A robot gripper is centred on its adapter plate by an 18 mm steel pilot, 5 mm long, which would wear the gripper's aluminium rear cover if it ran in it directly. This ring lines the cover's recess, 22 mm in diameter and 6 mm deep from the rear face, and must stay there without further parts when the adapter is taken off; bolts and dowels carry the working loads. It must not stand above the rear face, it meets oil mist, and 600 are needed a year.

The ring needs a bore that is harder than aluminium and resists rust, and a firm seat. It is turned and bored from 420 stainless bar in one chucking, so that inside and outside are concentric, then parted off and faced.

The outside is 22.04 mm, for a press fit of 0.04 mm in the 22 mm recess. Pressing squeezes a ring only 2 mm thick, so the bore is made 18.03 mm to leave room for the pilot afterwards. The first pressed bushes should be gauged to confirm that allowance.

At 4.8 mm long and seated on the recess floor, it ends 1.2 mm below the rear face and cannot hold the adapter off. Chamfers of 0.3 mm at both ends start the press fit and lead the pilot in, and let the ring go in either way round.

The part in FreeCAD (millimetres):

```python
"""Centring bush."""

import FreeCAD as App
import Part
from FreeCAD import Vector

LEAD_IN = 0.3
RECESS_D, BUSH_SUNK, BUSH_BORE = 22, 1.2, 18
RECESS_DEPTH, BUSH_PRESS = 6, 0.04
BUSH_CLOSES = 0.03  # the bore is this much over until the bush is pressed in

height = RECESS_DEPTH - BUSH_SUNK
outer = Part.makeCylinder((RECESS_D + BUSH_PRESS) / 2, height)
bore = Part.makeCylinder((BUSH_BORE + BUSH_CLOSES) / 2, height)
bush = outer.cut(bore)
bush = bush.makeChamfer(LEAD_IN, [e for e in bush.Edges if isinstance(e.Curve, Part.Circle)])

result = bush
Part.show(result)
```
